- Seals a soup jug to the heated steel pan that forms its floor, and keeps the pan central.
- Datum: top face of the pan's rim, z=0; radii from the jug's axis.
- Pan: edge radius 63.7, 0.8 thick.
- Jug: flat ledge at z=3.2 from radius 60.5 outward, ending at a collar of inside radius 64.8 that hangs down to z=-1.8.
- A plastic clamp ring presses the pan up from below between radii 60.9 and 63.2, against fixed stops; the 3.2 gap does not change.
- Boiling soup on the inside, about 100 mm deep. The pan may reach 140 °C if it runs dry.
- Food contact.
- Yearly need: 150,000.

Soup, heat and food contact point to silicone; I take 40 Shore A, compression moulded. The section is 4 mm high free, so the fixed 3.2 mm gap squeezes it by 20%.

It touches pan and ledge on lands only 1 mm wide, at radius 62.4, over the clamp ring's contact. The middle swells to 2.6 mm so that the section stands upright. Narrow lands reach sealing pressure with less force on the plastic ring.

A skirt 0.9 mm thick runs down between the pan's edge and the jug's collar, with 0.1 mm to spare on each side. It centres the pan without a separate part. The mould parts half way up, clear of both lands.

The part in CadQuery (millimetres):

```python
"""Floor gasket."""

import cadquery as cq

COLLAR_R = 64.8  # stiffens the ledge beside the gasket, and centres it
PAN_R = 63.7
GASKET_T = 4
GASKET_R = 62.4
GASKET_W = 2.6
GASKET_LAND = 1


def spun(*corners):
    """An (r, z) profile revolved about z."""
    return cq.Workplane("XZ").polyline(corners).close().revolve(360, (0, 0), (0, 1))


half = [(GASKET_LAND / 2, 0), (GASKET_W / 2, GASKET_T / 2 - 0.5), (GASKET_W / 2, GASKET_T / 2 + 0.5), (GASKET_LAND / 2, GASKET_T)]
gasket = spun(*[(GASKET_R + r, z) for r, z in half], *[(GASKET_R - r, z) for r, z in half[::-1]])
gasket = gasket.union(
    spun((GASKET_R, 1.5), (PAN_R + 0.1, 1.5), (PAN_R + 0.1, -1.6), (COLLAR_R - 0.1, -1.6), (COLLAR_R - 0.1, 2.5), (GASKET_R, 2.5))
)  # the skirt centres the pan

result = gasket
```
